- Turns on a robot's elbow axis and carries the forearm's roll drive.
- Datum: elbow axis along y; x towards the forearm, z up.
- Fork: cheeks at y = −56 and 57; its floor comes within 102 mm of the axis.
- Elbow reducer, fitted from −y: flange 107 mm, front face at y = 44, 86 mm pilot beyond it, ten M5 on a 96 circle. Peak 215 Nm.
- Support bearing, outside 126, width 8, outer face at y = −55.
- Elbow motor, 60 square, 92 long, on the axis behind the reducer.
- Roll drive: a ring 110 across seats at x = 90, centred at z = 35, with an 86 mm spigot. Its six screws stand on a 100 circle, at 55°, 105° and 155° to either side of the top; a 4 mm dowel stands 49 below centre. Tilt 140 Nm.
- Its motor, 38 square, enters with it, centred at z = 62.4, x 6 to 82.
- Mastering gauge: with the forearm at right angles to the upper arm, a pin in the fork's +y cheek enters a 90° notch, 4.5 mm across, in the housing's face at x = 0, z = 81, y = 55.
- IP54. 1,500 a year.

Two drives cross in here at right angles, with a 35 mm offset, inside one closed shell. That is a cored shape, so I sand cast it in A356 with 4.5 mm walls, then mill the seats and paint it.

The hub is 110 mm wide, which leaves 1 and 2 mm to the fork's cheeks, and its back is rounded to about 73 mm radius to swing past the fork's floor. On one side an 11 mm ring takes the reducer's screws. At 215 Nm on a 48 mm radius they must hold 4.5 kN; with friction of 0.15 that is 3 kN of preload in each of ten M5. On the other side the bearing seat is bored to 125.97 mm, and the housing is warmed to take the bearing.

At the mouth a 10 mm deep collar, bored to 86 mm, centres the ring. It is notched at the top so that the roll motor can pass. Six M4 threads sit in bosses round it, and a reamed dowel hole in the collar itself.

CAD program (CadQuery, mm):

```python
"""Elbow housing."""

import math
import cadquery as cq


def polar(radius, angle, at=(0, 0)):
    return at[0] + radius * math.cos(math.radians(angle)), at[1] + radius * math.sin(math.radians(angle))


def circle(pcd, count, at=(0, 0), start=0):
    """Places on a bolt circle."""
    return [polar(pcd / 2, start + 360 * k / count, at) for k in range(count)]


ELBOW_OFFSET = 35
CENTRE = (0, 0)
ROLL = (0, ELBOW_OFFSET)  # A4 on the elbow housing
DRAFT = 2
STOCK = 2
LEAD_IN = 0.5
RING_PRESS = 0.03

GEAR_FLANGE, GEAR_PILOT = 107, 86
GEAR_PCD, GEAR_COUNT, GEAR_SCREW = 96, 10, 5
BEARING_BORE, BEARING_D, BEARING_WIDTH = 110, 126, 8
NOTCH = 4.5
NOTCH_PILOT = (2, 2.5)
A3_GAUGE = (0, 81)
NOTCH_PAD = 13
ELBOW_ROWS = (
    (polar(73, 150), polar(73, -30), 3, 3, 36, 7, 47, 54),
    ((-46, 64), (67, -31), 5, 3, 36, 7, 46, 54),
    ((-20, 84), (72, -27), 7, 4, 35, 7, 45, 54),
    ((14, 92), (78, -24), 8, 5, 34, 6, 43, 54),
    ((54, 92), (86, -21), 9, 8, 33, 5, 40, 54),
    ((96, 90), (96, -20), 10, 10, 32, 4, 37, 54))
HUB_HALF = 55
A3_SEAT = 44
ELBOW_WALL, ELBOW_HUB, ELBOW_FACE, ELBOW_SCOOP = 4.5, 142, 90, ((65, 106), 33)
RING_SPIGOT = 86
RING_PCD, RING_DOWEL, RING_DOWEL_AT = 100, (4, 12), (0, -49)
RING_SCREWS = [polar(RING_PCD / 2, 90 + way * a) for a in (55, 105, 155) for way in (1, -1)]
MOUTH_COLLAR = 10  # the collar centres the ring; the A4 motor passes its notch
*ELBOW_SCREWS, ELBOW_DOWEL = [(y, z + ELBOW_OFFSET) for y, z in (*RING_SCREWS, RING_DOWEL_AT)]


def slope(angle):
    return math.tan(math.radians(angle))


def spun(axis, place, profile):
    """A profile of (radius, level) revolved about the axis through a place."""
    u, v = place
    if axis == "X":
        sketch = cq.Workplane("XY", origin=(0, u, v)).polyline([(level, r) for r, level in profile])
        return sketch.close().revolve(360, (0, 0), (1, 0))
    return cq.Workplane("XY", origin=(u, 0, v)).polyline(profile).close().revolve(360, (0, 0), (0, 1))


def rod(axis, place, d, start, end, draft=0.0):
    """A cylinder from one level to another; with draft it narrows on the way."""
    tip = d / 2 - abs(end - start) * slope(draft)
    return spun(axis, place, [(0, start), (d / 2, start), (tip, end), (0, end)])


def barrel(place, d, half, draft=DRAFT):
    """A hub along y with draft both ways from the parting."""
    end = d / 2 - half * slope(draft)
    return spun("Y", place, [(0, -half), (end, -half), (d / 2, 0), (end, half), (0, half)])


def bore(axis, place, d, mouth, floor):
    """A round seat with a lead-in chamfer at its mouth."""
    r, inside = d / 2, mouth + math.copysign(LEAD_IN, floor - mouth)
    return spun(axis, place, [(0, mouth), (r + LEAD_IN, mouth), (r, inside), (r, floor), (0, floor)])


def blind_hole(axis, place, d, top, floor, drill, overrun):
    """A blind tapped or reamed hole, drilled deeper."""
    bottom = floor - overrun
    return spun(axis, place, [(0, top), (d / 2, top), (d / 2, floor), (drill / 2, floor),
                              (drill / 2, bottom), (0, bottom - drill / 2 * slope(31))])


def skin_section(row, wall, half=False):
    """A link's section: crowned back and front, chamfer bands and crowned sides. With wall: the room inside."""
    first, second, fall_first, fall_second, edge, band, crease, crown = row
    dx, dz = second[0] - first[0], second[1] - first[1]
    reach = math.hypot(dx, dz) / 2 - wall
    edge, band, crease, crown = edge - 0.6 * wall, band - 0.35 * wall, crease - wall, crown - wall
    flank = reach - slope(DRAFT) * edge / 2
    s0, s1 = fall_first - reach, reach - fall_second
    c0, c1 = s0 + band, s1 - band
    middle = ((first[0] + second[0]) / 2, 0, (first[1] + second[1]) / 2)
    section = cq.Workplane(cq.Plane(origin=middle, xDir=(dx, 0, dz), normal=(-dz, 0, dx)))

    if half:
        section = section.moveTo(0, crown).bezier([(c1 / 2, crown), (c1, crease)], includeCurrent=True)
    else:
        section = (
            section.moveTo(-reach, 0)
            .bezier([(-flank, edge / 2), (s0, edge)], includeCurrent=True)
            .lineTo(c0, crease)
            .bezier([((c0 + c1) / 2, 2 * crown - crease), (c1, crease)], includeCurrent=True)
        )
    section = (
        section.lineTo(s1, edge)
        .bezier([(flank, edge / 2), (reach, 0)], includeCurrent=True)
        .bezier([(flank, -edge / 2), (s1, -edge)], includeCurrent=True)
        .lineTo(c1, -crease)
    )
    if half:
        return section.bezier([(c1 / 2, -crown), (0, -crown)], includeCurrent=True).close()
    return (
        section.bezier([((c0 + c1) / 2, crease - 2 * crown), (c0, -crease)], includeCurrent=True)
        .lineTo(s0, -edge)
        .bezier([(-flank, -edge / 2), (-reach, 0)], includeCurrent=True)
        .wire()
    )


def skin(rows, wall=0.0):
    """A link's body, lofted through its rows, with a round head on the joint's axis."""
    sections = [skin_section(row, wall).val() for row in rows]
    body = cq.Workplane(obj=cq.Solid.makeLoft(sections))
    head = skin_section(rows[0], wall, half=True).revolve(180, (0, 0), (0, 1), clean=False)
    faces = body.faces("not %PLANE").vals() + head.faces("not %PLANE").vals()
    faces.append(cq.Face.makeFromWires(sections[-1]))
    return cq.Workplane(obj=cq.Solid.makeSolid(cq.Shell.makeShell(faces)).fix())


def elbow_form():
    return (
        skin(ELBOW_ROWS)
        .union(barrel(CENTRE, ELBOW_HUB, HUB_HALF + STOCK), clean=False)
        .union(rod("Y", A3_GAUGE, NOTCH_PAD, 1, HUB_HALF + STOCK, 1.2), clean=False)
        .cut(barrel(*ELBOW_SCOOP, 40, -DRAFT), clean=False)
    )


def elbow_core():
    notch = cq.Workplane("XY").box(120, 54, 75, centered=False).translate((0, -31, ELBOW_OFFSET))
    collar = rod("X", ROLL, ELBOW_HUB, ELBOW_FACE - MOUTH_COLLAR, 110).cut(notch, clean=False)
    core = (
        skin(ELBOW_ROWS, ELBOW_WALL)
        .cut(collar, clean=False)
        .cut(rod("Y", ELBOW_SCOOP[0], ELBOW_SCOOP[1] + 2 * ELBOW_WALL - 1, -40, 40), clean=False)
    )
    for p in ELBOW_SCREWS:
        core = core.cut(rod("X", p, 15, ELBOW_FACE - 16, 110), clean=False)
    # Leaves the hub's two flanges standing in its core, and adds the prints through them
    return (
        core.cut(rod("Y", CENTRE, GEAR_FLANGE + 14, A3_SEAT - STOCK, 70), clean=False)
        .cut(rod("Y", CENTRE, BEARING_D + 8, 15 - HUB_HALF, -70), clean=False)
        .union(rod("Y", CENTRE, GEAR_PILOT - 3, A3_SEAT - 8, 78, DRAFT), clean=False)
        .union(rod("Y", CENTRE, BEARING_D - 8, 22 - HUB_HALF, -78, DRAFT), clean=False)
        .union(rod("X", ROLL, RING_SPIGOT - 2 * STOCK, ELBOW_FACE - MOUTH_COLLAR - 1, 125), clean=False)
    )


seat_floor = BEARING_WIDTH - HUB_HALF
notch_floor = HUB_HALF - NOTCH_PILOT[1]

ELBOW_CUTS = [
    rod("Y", A3_GAUGE, 17, HUB_HALF, HUB_HALF + STOCK + 1),
    # The hub's faces, the seat of its support bearing, and the pilot and bolt ring of its reducer
    rod("Y", CENTRE, GEAR_FLANGE + 62, -HUB_HALF - STOCK - 1, -HUB_HALF),
    bore("Y", CENTRE, BEARING_D - RING_PRESS, -HUB_HALF, seat_floor),
    rod("Y", CENTRE, BEARING_D - 5, seat_floor, 22 - HUB_HALF),
    rod("Y", CENTRE, GEAR_FLANGE + 2, A3_SEAT - 12, A3_SEAT),
    bore("Y", CENTRE, GEAR_PILOT, A3_SEAT, HUB_HALF + 0.2),
    rod("Y", CENTRE, GEAR_FLANGE + 62, HUB_HALF, HUB_HALF + 6),
    *[rod("Y", p, GEAR_SCREW, A3_SEAT, HUB_HALF) for p in circle(GEAR_PCD, GEAR_COUNT)],
    # The ring's face, spigot seat, screws and dowel
    cq.Workplane("YZ", origin=(ELBOW_FACE, 0, 0)).rect(1400, 1400).extrude(30),
    bore("X", ROLL, RING_SPIGOT, ELBOW_FACE, ELBOW_FACE - 17),
    *[blind_hole("X", p, 4, ELBOW_FACE, ELBOW_FACE - 10, 3.3, 1.4) for p in ELBOW_SCREWS],
    blind_hole("X", ELBOW_DOWEL, RING_DOWEL[0], ELBOW_FACE, ELBOW_FACE - RING_DOWEL[1] / 2, 3.8, 1),
    # The gauge notch and its pilot hole
    spun("Y", A3_GAUGE, [(0, HUB_HALF - NOTCH / 2), (NOTCH / 2 + 1, HUB_HALF + 1), (0, HUB_HALF + 1)]),
    spun("Y", A3_GAUGE, [(0, HUB_HALF), (NOTCH_PILOT[0] / 2, HUB_HALF), (NOTCH_PILOT[0] / 2, notch_floor),
                         (0, notch_floor - NOTCH_PILOT[0] / 2 * slope(31))]),
]

elbow = elbow_form().cut(elbow_core(), clean=False)
for feature in ELBOW_CUTS:
    elbow = elbow.cut(feature, clean=False)

result = elbow
```
